A small rocking arm sets the length of the toggle in a hand crimper; 3,000 a year.

Datum: midway between the jaw-tail pins, y toward the jaws. At (0, 0.7) the arm carries the 9.97 mm knee pin. It rocks on a fixed 10 m6 dowel at (22, -23). A 13 mm round cam, at (21.42, -51.34) on the first setting, positions its lower end. The cam moves 1.16 mm to the right over its range, and up to 0.45 mm upward on the way.

The arm lies in a slot 8.2 mm wide whose right wall is at x = 36.5 down to y = -49 and below that curves inward on a 40 mm radius. The jaw's tail pivots at (26, 0) and reaches 10 mm below that point and 12.5 mm to its left; keep clear of it.

The knee pushes to the right with 10.6 kN while the cam stands still. The arm must move the knee by at least 0.8 mm in all. Dust and occasional oil.

Taking moments about the dowel, the cam holds 10.6 × 23.7 / 28.5 = 8.8 kN and the dowel 19.4 kN. The same ratio turns 1.16 mm at the cam into roughly 0.95 mm at the knee.

The cam touches a flat flank along a line, at about 2,500 MPa. That needs a hard skin, so I use 16MnCr5, case-hardened to 58 HRC, with the flank ground. The profile is flat and is laser-cut from plate. The holes and slot are machined, because a cut edge is no bearing.

The arm is 8 mm thick, which leaves 0.2 mm in the slot. The cam slot is 13.2 mm wide and 15.2 mm high, so the cam can rise without jamming. About 6 mm of metal stands behind the loaded flank.

The knee eye has a 10 mm radius round a 10 mm hole, and the dowel hole is 10.05 mm. A rounded step in the upper right corner clears the jaw's tail by about 1 mm.

The part in CadQuery (millimetres):

```python
"""Adjusting arm."""

import cadquery as cq

ADJUSTER_PLAY = 0.05  # leaves room for the phosphate, and for the m6 of a dowel
SIDE_PLAY = 0.2  # of the cam across its slot
LEAD_IN = 0.5  # at the mouths of the toggle's holes
TAIL_T = 8
EYE_R = 10
KNEE = (0, 0.7)  # 1.5 degrees past dead centre
TOGGLE_D = 10
ADJUSTER = (22, -51.5)
FULCRUM = (ADJUSTER[0], -23)  # the arm rocks on it and so lengthens the toggle
FULCRUM_D = 10
CAM_D = 13
THROW = 0.6
CAM_SLOT_W, CAM_SLOT_L = CAM_D + SIDE_PLAY, 2
FLATS = 12
SETTINGS, SETTING_STEP = FLATS // 2, 360 / FLATS
SETTING = SETTING_STEP * (SETTINGS - 1) / 2  # the first, for a new tool; the other five add 0.95 to the toggle for wear
CAM = cq.Location((*ADJUSTER, 0), (0, 0, 1), SETTING) * cq.Location((0, THROW, 0))
CAM_SLOT = (CAM.toTuple()[0][0] - SIDE_PLAY / 2, ADJUSTER[1])  # the cam bears on its outer flank
ARM_CORNERS = [(-6.5, 0), (14.5, -66), (34, -66), (34, -11.2), (12.3, -11.2), (12.3, 0)]


def round_corners(body, *corners):
    """Fillets the upright edge nearest to each (point, radius)."""
    for point, radius in corners:
        body = body.edges("|Z").edges(cq.selectors.NearestToPointSelector((*point, 0))).fillet(radius)
    return body


def pin_hole(body, at, d):
    return (
        body.faces("<Z")
        .workplane(origin=(*at, 0))
        .cskHole(d, d + 2 * LEAD_IN, 90)
    )


def arm_blank():
    # the seam of the eye is turned down into the arm
    eye = (
        cq.Workplane("XY")
        .center(*KNEE)
        .transformed(rotate=(0, 0, -90))
        .circle(EYE_R)
        .extrude(TAIL_T / 2, both=True)
    )
    blank = cq.Workplane("XY").polyline(ARM_CORNERS).close().extrude(TAIL_T / 2, both=True).union(eye)
    return round_corners(blank, *zip(ARM_CORNERS[1:], (10, 10, 5, 10, 1)), ((EYE_R, 0), 1), ((0, -EYE_R), 10))


def cam_slot():
    return (
        cq.Workplane("XY")
        .center(*CAM_SLOT)
        .slot2D(CAM_SLOT_L + CAM_SLOT_W, CAM_SLOT_W, 90)
        .extrude(TAIL_T, both=True)
    )


arm = arm_blank()
for at, d in (KNEE, TOGGLE_D), (FULCRUM, FULCRUM_D + ADJUSTER_PLAY):
    arm = pin_hole(arm, at, d)
arm = arm.cut(cam_slot())

result = arm
```
